On a conveyor shaft of 20.01 mm diameter, a friction wheel must be kept 30 mm from the bearing beside it. The part turns with the shaft between the inner ring of a sealed 6204 bearing, whose shoulder is 28.6 mm across, and the flat face of the wheel's 48 mm hub; it must not touch the seal or the outer ring. Skewed contact at the wheel can push it endways with 150 N, the hall is dry apart from some coolant mist, and 160 are needed a year.

A plain ring is enough, because it carries only end thrust. I turn it from 11SMnPb30 bar, which cuts quickly and cleanly, and zinc-plate it against the mist.

The length of 30 mm is the gap itself. The outside is 28 mm, just inside the bearing's 28.6 mm shoulder, so the ring bears on the inner race and stays off the seal. The bore is 20.5 mm: it slips over the 20.01 mm journal without scratching it, even with plating in the bore.

All four edges have 0.5 mm chamfers. The end face that remains runs from 21.5 to 27 mm diameter, about 209 mm², so 150 N presses it with only 0.7 MPa.

The part in CadQuery (millimetres):

```python
"""Wheel spacer."""

import cadquery as cq

SHAFT_D = 20
GREEN_GAP = 30


def bush(outer, bore, z0, z1, edge=0.5):
    """Chamfered ring."""
    return (
        cq.Workplane("XY", origin=(0, 0, z0))
        .circle(outer / 2)
        .circle(bore / 2)
        .extrude(z1 - z0)
        .faces("<Z or >Z")
        .edges()
        .chamfer(edge)
    )


result = bush(28, SHAFT_D + 0.5, 0, GREEN_GAP)
```
